This is the lower half of a clamp round a drone's arm tube, under the motor. Datum: motor axis on tube axis, x outward, z up.

- Tube: 40 mm, ending at x = 32. A 40 mm lamp lens follows to x = 46, with a 0.8 mm ridge round it at x = 39 to be held.
- Upper half: face at z = 0.5, M4 threads at (±22, ±25.5). Four 7 mm screw heads hang 4 mm below that face at (±10, ±27); a key must reach them.
- Spray nozzle: its rubber root has a 42 x 28 mm flange, long side along x, that sits level at z = -36, centred on x = -9. Its screws are M3, at 15 mm either side of that centre.
- Folded arm: a sprung notch about 4 mm wide, floor at z = -29.3, must catch something at x = 42, y = -6.

The motor pulls the upper half up with 215 N. The speed controller starts at x = -64. Make 2,400 a year.

The motor's pull lifts the upper half off the tube, so it is this half that lifts the arm: 215 N through four screws, 54 N each before bending. I die-cast it in A380, with a barrel wall of 3 mm from x = -60 to 46.

Ears 8.5 mm deep take the M4 screws, each tied to the barrel by a short block. They stand at x = ±22 only, so the four motor screws between them stay open to a key.

Under the barrel a hollow box reaches down to z = -36 and ends in a flat pad for the nozzle's root. The pad is 5 mm thick, which gives the M3 threads their length, and the rest is cored out from above, through the barrel's wall, to save weight. A tapered lug at (42, -6) points down to z = -29. It is 2.6 mm across at its tip, so it finds the notch easily, and it thickens toward its root. The groove for the lens's ridge is cast in.

CAD program (CadQuery, mm):

```python
"""Mount cap."""

import math
import cadquery as cq

TUBE_D = 40
DRAFT = 1
CATCH_LUG = (42, -6, -29)
SPLIT = 0.5
MOUNT_X = (-60, 46)
MOUNT_D = 46
MOUNT_SCREWS = [(x, y) for x in (-22, 22) for y in (-25.5, 25.5)]
MOUNT_EAR = 9
BEAD_X = 39
NOZZLE_X, NOZZLE_PAD, NOZZLE_SCREW_X = -9, -36, 15


def panel(w, h, radius):
    return cq.Sketch().rect(w, h).vertices().fillet(radius)


def post(x, y, d, length, draft):
    """A round boss or hole that narrows by its draft."""
    tip = d / 2 - length * math.tan(math.radians(draft))
    return cq.Workplane(obj=cq.Solid.makeCone(d / 2, tip, length, cq.Vector(x, y, -SPLIT), cq.Vector(0, 0, -1)))


def half_shell(xs, d, side):
    """Half a barrel round the tube, its ends drafted."""
    lean = 0.5
    barrel = cq.Workplane("YZ", origin=(xs[0], 0, 0)).circle(d / 2).extrude(xs[1] - xs[0])
    half = (
        cq.Workplane("XZ")
        .polyline([(xs[0], side * SPLIT), (xs[1], side * SPLIT), (xs[1] - lean, side * d / 2), (xs[0] + lean, side * d / 2)])
        .close()
        .extrude(d, both=True)
    )
    return barrel.intersect(half)


def lens_bead(play=0):
    """The ridge by which the mount holds the lamp's lens, as x and radius."""
    r = TUBE_D / 2
    return [(BEAD_X - 2 - play, r), (BEAD_X - 1, r + 0.8 + play), (BEAD_X + 1, r + 0.8 + play), (BEAD_X + 2 + play, r)]


part = half_shell(MOUNT_X, MOUNT_D, -1)
part = part.union(
    cq.Workplane("XY", origin=(NOZZLE_X, 0, NOZZLE_PAD)).placeSketch(panel(42, 37, 5)).extrude(26, taper=-DRAFT)
)

for x, y in MOUNT_SCREWS:
    web = (
        cq.Workplane("XY", origin=(x, math.copysign(21.5, y), -MOUNT_EAR))
        .rect(8, 7)
        .extrude(MOUNT_EAR - SPLIT, taper=-DRAFT)
    )
    part = (
        part.union(post(x, y, 9.5, MOUNT_EAR - SPLIT, DRAFT))
        .union(web)
        .cut(post(x, y, 4.6, MOUNT_EAR, 0.5))
    )

catch_lug = (
    cq.Workplane("XZ", origin=CATCH_LUG)
    .polyline([(0, 0), (1.3, 0), (2.2, 0.9), (2.75, 8), (0, 8)])
    .close()
    .revolve(360, (0, 0), (0, 1))
)
part = part.union(catch_lug)

pocket = (
    cq.Workplane("XY", origin=(NOZZLE_X, 0, NOZZLE_PAD + 5))
    .placeSketch(panel(36, 31, 2))
    .extrude(24, taper=-DRAFT)
)
part = part.cut(pocket)

tube_seat = (
    cq.Workplane("XY")
    .polyline([
        (MOUNT_X[0] - 1, 0),
        (MOUNT_X[0] - 1, TUBE_D / 2),
        *lens_bead(0.1),
        (MOUNT_X[1] + 1, TUBE_D / 2),
        (MOUNT_X[1] + 1, 0),
    ])
    .close()
    .revolve(360, (0, 0), (1, 0))
)
part = part.cut(tube_seat)

holes = (
    cq.Workplane("XY", origin=(NOZZLE_X, 0, NOZZLE_PAD))
    .pushPoints([(s * NOZZLE_SCREW_X, 0) for s in (-1, 1)])
    .circle(3 / 2)
    .extrude(6.5)
)
result = part.cut(holes)
```
